In an oil filter wrench, the handle turns a central pinion that swings three gripping jaws inward together. Design that pinion.

Heights are from the underside of the jaws' teeth.

- Jaw gears: 20 teeth on the full circle, module 1.5, 20° pressure angle, profile shift +0.25, tip radius 16.8 mm, 5 mm thick. Their axes lie at 27 mm radius, 120° apart. The three jaws are identical and must stand at the same angle.
- Two plates with 20.5 mm holes carry the pinion. They span −3.7 to −0.2 mm and 5.2 to 8.7 mm. It must not fall out or stand more than 0.5 mm beyond them.
- Drive from above: a 3/8 in square handle (ISO 1174), or an adapter with a 9.47 mm square, 10.5 mm long, whose shoulder rests on the pinion's end.
- The adapter's sprung 4 mm ball lies 5.5 mm below that shoulder. Free, it reaches 5.8 mm from the axis. It must hold the adapter, yet let go by hand.
- 60 N·m either way.
- Fitting it upside down must do no harm.

Fifteen teeth divide by three, so identical jaws mesh at the same angle. They also leave about 3.2 mm of wall over the corners of the 9.7 mm square hole. A +0.3 profile shift thickens the roots. Each mesh carries 20 N·m / 11.6 mm = 1.7 kN, which calls for hardened 42CrMo4.

The blank is cold-forged and pierced. The teeth are hobbed straight through, which nicks the journals 0.3 mm deep. That is harmless, as the three tooth forces cancel and load the journals little. The square is broached.

The journals are 20.3 mm in diameter and 3.7 mm long. The teeth reach 13.1 mm radius, so the plates trap them.

Both ends have an 11.8 mm mouth, wide enough to catch the free ball, sloping at 25° to the axis to press it back. A turned recess, 0.3 mm deep in the flats, is centred and long enough to meet the ball from either end.

The part in CadQuery (millimetres):

```python
"""Pinion."""

from math import acos, atan, cos, pi, radians, sin, sqrt, tan
import cadquery as cq

MODULE = 1.5
PRESSURE_ANGLE = 20
PINION_TEETH = 15
PINION_SHIFT = 0.3
BACKLASH = 0.15  # off each gear
PINION_R = 13.1
JAW_T = 5
PLATE_T = 3.5
END_PLAY = 0.4
JOURNAL_D, JOURNAL_L, BREAK = 20.3, PLATE_T + END_PLAY / 2, 0.15
DRIVE_HOLE = 9.7  # ISO 1174 3/8 in female square
CORNER = 0.5  # radius in the square hole's corners
PILOT_D = 9.5  # for the broach
MOUTH_D, MOUTH_ANGLE = 11.8, 25  # lead-in for the ball
SEAT_D, RECESS_R = 10.3, 2.2  # ball recess, whose edges meet the ball at 30 degrees
BALL_Z = -5.5
SEAT_SPAN = JAW_T + 2 * (JOURNAL_L + BALL_Z)  # the recess reaches the ball from either end of the pinion


def polar(radius, angle):
    return (radius * cos(angle), radius * sin(angle))


def tooth_gap(teeth, shift):
    """One involute tooth gap with a full round root, on +X."""
    alpha = radians(PRESSURE_ANGLE)
    base = MODULE * teeth / 2 * cos(alpha)
    root, foot, top = (MODULE * (teeth / 2 + shift + k) for k in (-1.25, -0.75, 1.2))
    half = (pi / 2 - 2 * shift * tan(alpha) + BACKLASH / MODULE) / teeth - tan(alpha) + alpha
    first, last = tan(acos(base / foot)), tan(acos(base / top))
    rolls = [first + (last - first) * k / 5 for k in range(6)]
    flank = [polar(base * sqrt(1 + u * u), half + u - atan(u)) for u in rolls]
    opposite = [(x, -y) for x, y in reversed(flank)]
    return (
        cq.Workplane("XY")
        .spline(flank)
        .lineTo(top + 1, 0)
        .lineTo(*opposite[0])
        .spline(opposite[1:], includeCurrent=True)
        .threePointArc((root, 0), flank[0])
        .close()
    )


def pinion_profile():
    """Half section of the blank, from the bore's wall round the outside; z = 0 is the teeth's underside."""
    bore, mouth, journal = PILOT_D / 2, MOUTH_D / 2, JOURNAL_D / 2
    depth = (mouth - bore) / tan(radians(MOUTH_ANGLE))
    lower = [(bore, depth - JOURNAL_L), (mouth, -JOURNAL_L), (journal - BREAK, -JOURNAL_L),
             (journal, BREAK - JOURNAL_L), (journal, 0), (PINION_R, 0)]
    return lower + [(r, JAW_T - z) for r, z in reversed(lower)]


blank = cq.Workplane("XZ").polyline(pinion_profile()).close().revolve(360, (0, 0, 0), (0, 1, 0))
recess = (
    cq.Workplane("XZ")
    .pushPoints([(SEAT_D / 2 - RECESS_R, JAW_T / 2)])
    .slot2D(SEAT_SPAN + 2 * RECESS_R, 2 * RECESS_R, 90)
    .revolve(360, (0, 0, 0), (0, 1, 0))
)
drive = (
    cq.Workplane("XY")
    .box(DRIVE_HOLE, DRIVE_HOLE, 2 * (JAW_T + JOURNAL_L))
    .edges("|Z")
    .fillet(CORNER)
)

# the tooth gaps run on through the journals as shallow nicks
gap = (
    tooth_gap(PINION_TEETH, PINION_SHIFT)
    .extrude(2 * (JAW_T + JOURNAL_L))
    .translate((0, 0, -JAW_T - JOURNAL_L))
)
gaps = (
    cq.Workplane("XY")
    .polarArray(0, 0, 360, PINION_TEETH)
    .eachpoint(lambda loc: gap.val().moved(loc))
)

result = blank.cut(recess).cut(drive).cut(gaps)
```
